This part stands across the front of a robot's base and carries a laser scanner, and the plastic nose round it. Heights are from the deck's top, widths from the middle. The scanner weighs 4.5 kg, with its mass about 90 mm ahead of its flat back. That back has M5 threads at 55 mm either side, 122 and 187 mm up, and a plug in the middle at 155 mm. The nose's 2 mm lining lies against the same plane and is fixed from the front at 200 mm either side, 29 and 89 mm up; nobody can reach behind it then. The deck has M5 threads 50 and 190 mm either side, 22 mm behind that plane. Someone may push or pull the scanner with 120 N. Two are needed a year, for use indoors.

Everything in front lies in one plane and the deck is at right angles to it, so one sheet with one bend does the job: 3 mm steel, laser-cut, folded and powder-coated. The foot runs 32 mm to the rear over the deck's threads.

The outline follows the loads. It is 450 mm wide up to 107 mm for the nose's screws, then narrows to a tower 154 mm wide at the top, 207 mm up, behind the scanner. A 30 mm hole lets the plug through.

At the bend, 120 N x 155 mm and the scanner's own weight add up to about 23 N m, or 33 MPa over the full width. Where the tower begins it is about 30 MPa. Both are far below the steel's yield. The nose's four holes take self-clinching M5 nuts, since no spanner gets behind them; the scanner's are plain 5.5 mm holes.

The model, in CadQuery:

```python
"""Bulkhead. Carries the scanner, and holds the nose by its liner.

z is up from the floor, with the deck's top at 183; y runs to the rear, with the plane of the scanner's back at -230.
"""

import cadquery as cq

SIDES = (1, -1)
CLEAR = {3: 3.4, 4: 4.5, 5: 5.5, 6: 6.6, 8: 9}  # ISO 273 clearance holes
CLINCH_HOLE = {4: 5.4, 5: 6.4}  # for self-clinching nuts
DECK_Z = 183
STEEL_T = 3
BULKHEAD_Y, BULKHEAD_X, BULKHEAD_Z1 = -230, 225, 390
BULKHEAD_SCREWS = [(s * x, -208) for s in SIDES for x in (50, 190)]
NOSE_SCREWS = [(s * 200, z) for s in SIDES for z in (212, 272)]
SCANNER_X = 77
SCANNER_PLUG_Z = 338
SCANNER_SCREWS = [(s * 55, z) for s in SIDES for z in (305, 370)]
GROMMET_HOLE = 30


def both_sides(half):
    """The corners of a symmetric outline, from those of its +u half."""
    return [*half, *[(-u, v) for u, v in reversed(half)]]


wing = NOSE_SCREWS[1][1] + 18
neck = SCANNER_X + 30
half = [(BULKHEAD_X, DECK_Z), (BULKHEAD_X, wing), (neck, wing), (SCANNER_X, BULKHEAD_Z1)]
front = cq.Workplane("XZ", origin=(0, BULKHEAD_Y, 0))

# The upright plate, with its corners rounded
plate = front.polyline(both_sides(half)).close().extrude(-STEEL_T)
plate = (
    plate.edges("|Y")
    .filter(lambda e: e.Center().z > DECK_Z + 1 and abs(abs(e.Center().x) - neck) > 1)
    .fillet(10)
)
plate = plate.edges("|Y").filter(lambda e: abs(abs(e.Center().x) - neck) < 0.1).fillet(15)

# The flange on the deck, and the bend
flange = cq.Workplane("XY", origin=(0, BULKHEAD_Y, DECK_Z)).box(
    2 * BULKHEAD_X, 32, STEEL_T, centered=(True, False, False)
)
bulkhead = (
    plate.union(flange)
    .edges(cq.selectors.NearestToPointSelector((0, BULKHEAD_Y + STEEL_T, DECK_Z + STEEL_T)))
    .fillet(STEEL_T)
    .edges(cq.selectors.NearestToPointSelector((0, BULKHEAD_Y, DECK_Z)))
    .fillet(2 * STEEL_T)
)

bulkhead = bulkhead.cut(
    cq.Workplane("XY", origin=(0, 0, DECK_Z))
    .pushPoints(BULKHEAD_SCREWS)
    .circle(CLEAR[5] / 2)
    .extrude(STEEL_T)
)
for points, d in (
    (NOSE_SCREWS, CLINCH_HOLE[5]),
    (SCANNER_SCREWS, CLEAR[5]),
    ([(0, SCANNER_PLUG_Z)], GROMMET_HOLE),
):
    bulkhead = bulkhead.cut(front.pushPoints(points).circle(d / 2).extrude(-STEEL_T))

result = bulkhead
```
